- Holds the upper end of a fixed gear pin in the glass-filled nylon cover of a steering servo.
- Datum: the bush's lower face, which looks at the gears. A gear's steel end may rub on it.
- Pin: hardened, 2.01 mm, not turning, entering from below by 2 to 2.45 mm. It must slip in blind when the cover is closed, with as little play as possible.
- Cover: a blind hole in a 7.4 mm round boss, at least 1 mm of whose wall must remain. The hole can be up to 3.2 mm deep and has a 0.3 mm lead-in. The bush must stay put without glue.
- Load: 225 N sideways at stall, for seconds. Keep the pressure on the nylon near 20 MPa.
- Greased. 40,000 a year, two in each servo.

A 2 mm pin straight in nylon would press on it with 225 / (2 x 2.2), over 50 MPa. The bush is there to spread that load. At 5 mm across and 2.8 mm long, with about 2.2 mm gripping the hole, it brings the pressure down to 225 / (5 x 2.2) = 20 MPa, and the boss keeps 1.2 mm of wall.

I turn it from C360 brass rod, which cuts cleanly and runs well against the gear's steel end. The outside is knurled to bite into the moulding. It stands 0.1 mm proud, so the gear meets brass and not nylon.

The bore is reamed to 2.02 mm, 0.01 mm over the pin. Since the pin has to find it unseen, the bore has a 0.2 mm chamfer at the lower face. A 0.2 mm chamfer on the outside at the other end starts the bush in its hole.

The model, in build123d:

```python
"""Pin bush, drawn upside down: z = 0 is the end that enters the cover, and the datum, the lower face, is at z = 2.8.
Its outside is knurled, and drawn plain."""

from build123d import *

EDGE = 0.2  # broken edges
GEAR_CHAMFER = 0.1
BUSH_D = 5
BUSH_L = 2.8
BUSH_BORE = 2.02
FOOT = (Align.CENTER, Align.CENTER, Align.MIN)


def rims(part, z, d):
    """The round edges of diameter d at height z."""
    return part.edges().filter_by(GeomType.CIRCLE).filter_by(lambda e: abs(e.radius - d / 2) < 1e-3 and abs(e.arc_center.Z - z) < 1e-3)


d = BUSH_D
length = BUSH_L
bore = BUSH_BORE
nose = EDGE

with BuildPart() as part:
    Cylinder(d / 2, length, align=FOOT)
    Hole(bore / 2)
    chamfer(rims(part.part, 0, d), nose)
    chamfer(rims(part.part, 0, bore), GEAR_CHAMFER)
    chamfer(rims(part.part, length, bore), EDGE)

result = part.part
```
